Two motors in a welding robot each drive a pinion on a keyed 19 mm shaft. An M6 screw in the shaft's end pulls the pinion against a shoulder, with a clamping force of 9 kN. The shaft ends inside the pinion's bore, so something has to carry the screw's head across the open bore. That is this part.

The bore is 19 mm, chamfered to 20 mm at its mouth, and its keyway reaches 12.3 mm from the axis. The smaller pinion's teeth have a root circle of 35 mm; stay inside it, because the pinion is pushed in lengthwise past its wheel. The screw's head is 10 mm across and 6 mm high. Head and part together have 13 mm of room beyond the pinion's face. Everything runs in gear oil. Make 1,600 a year.

The part works as a small round plate: the screw's head presses on its middle, and the pinion supports it from a 20 mm circle outward. Bending sets its thickness.

With 9 kN, the moment across a diameter is 9,000 × (10 − 4.2) / π = 16,600 Nmm. A plate 30 mm across with a 6.6 mm hole, 4 mm thick, has (30 − 6.6) × 4² / 6 = 62 mm³, so the stress is about 270 MPa. C45 holds that. At 3 mm it would be about 470 MPa, and the washer would dish and lose the clamping force.

The 30 mm diameter covers the keyway by 2.7 mm and stays 2.5 mm inside the root circle. With the head on top it takes 10 of the 13 mm.

It is turned from bar and faced on both sides, so that the head seats flat.

CAD program (CadQuery, mm):

```python
"""Pinion washer."""

import cadquery as cq

CLEAR = {3: 3.4, 4: 4.5, 5: 5.5, 6: 6.6, 8: 9, 10: 11, 12: 13.5, 16: 17.5}
LEAD_IN = 0.5

washer = (
    cq.Workplane("XY")
    .circle(30 / 2)
    .circle(CLEAR[6] / 2)
    .extrude(4)
    .edges("%CIRCLE")
    .chamfer(LEAD_IN)
)

result = washer
```
